In a small air gripper this rod joins the piston to the crosshead that works the jaws. The two faces it seats against are 55 mm apart, and each has an M5 thread 8.5 mm deep. From the crosshead's face, a PTFE-lined bush of 8 mm bore guides the rod somewhere between 7 and 28 mm as it moves 11.2 mm to and fro. A ring magnet, 12 × 8 × 5 mm, sits round the rod against the piston, and a sensor outside the housing reads it. The piston pushes with up to 120 N, and a spring pulls back with 35 N. It should last a million strokes; 300 rods are needed each year.

Stainless 303 is turned, then ground to 7.97 mm where it runs in the lined bush. A magnetic steel would draw off part of the magnet's field; this one hardly does.

Both M5 ends are 7 mm long, shorter than the tapped holes, so the rod pulls up on its shoulders. These take the 120 N push. Apart from tightening, the threads see only the 35 N return: 35/11.8 = 3 N/mm² at the 3.88 mm root.

At the piston's end the rod is necked to 7.8 mm over 5.5 mm. The magnet slips on there with play, and the neck is 0.5 mm longer than the magnet, so tightening the piston can't crush it. The neck starts 49.5 mm from the front and never reaches the bush.

CAD program (build123d, mm):

```python
"""Gripper rod."""

from build123d import *

G18 = 9.73  # G1/8 port, ISO 228
PITCH = {2: 0.4, 3: 0.5, 4: 0.7, 5: 0.8, 6: 1, 8: 1.25, G18: 0.907, 10: 1, 12: 1, 14: 1}
RUN_FIT = PRESS_FIT = 0.03  # the rod's diameter under the bush's bore; PRESS_FIT isn't used here
LEAD_IN = 0.5
BUSH_BORE = 8
PUSH_D, PUSH_L, PUSH_THREAD, PUSH_ENDS = BUSH_BORE - RUN_FIT, 55, 5, (7, 7)
GRIP_MAGNET = (12, 8, 5)
MAGNET_SEAT = (GRIP_MAGNET[1] - 0.2, GRIP_MAGNET[2] + 0.5)  # diameter and length of the rod's neck in the magnet


def section(points):
    """Half a section through the z axis, from points (radius, z)."""
    return Face(Wire.make_polygon([(r, 0, z) for r, z in points]))


def rod_end(d, m, end):
    """A piston rod's end from its tip inward, as (radius, distance from the tip): thread, relief and shoulder."""
    pitch = PITCH[m]
    root = m / 2 - 0.7 * pitch
    return [(root, 0), (m / 2, 0.7 * pitch), (m / 2, end - 1.5), (root, end - 1.5), (root, end), (d / 2 - LEAD_IN, end), (d / 2, end + LEAD_IN)]


low, high = PUSH_ENDS
front = [(r, s - low) for r, s in rod_end(PUSH_D, PUSH_THREAD, low)]
step = [(d / 2, PUSH_L - MAGNET_SEAT[1]) for d in (PUSH_D, MAGNET_SEAT[0])]
rear = [(r, PUSH_L + high - s) for r, s in rod_end(MAGNET_SEAT[0], PUSH_THREAD, high)[::-1]]
with BuildPart() as rod:
    revolve(section([(0, -low), *front, *step, *rear, (0, PUSH_L + high)]), Axis.Z)

result = rod.part
```
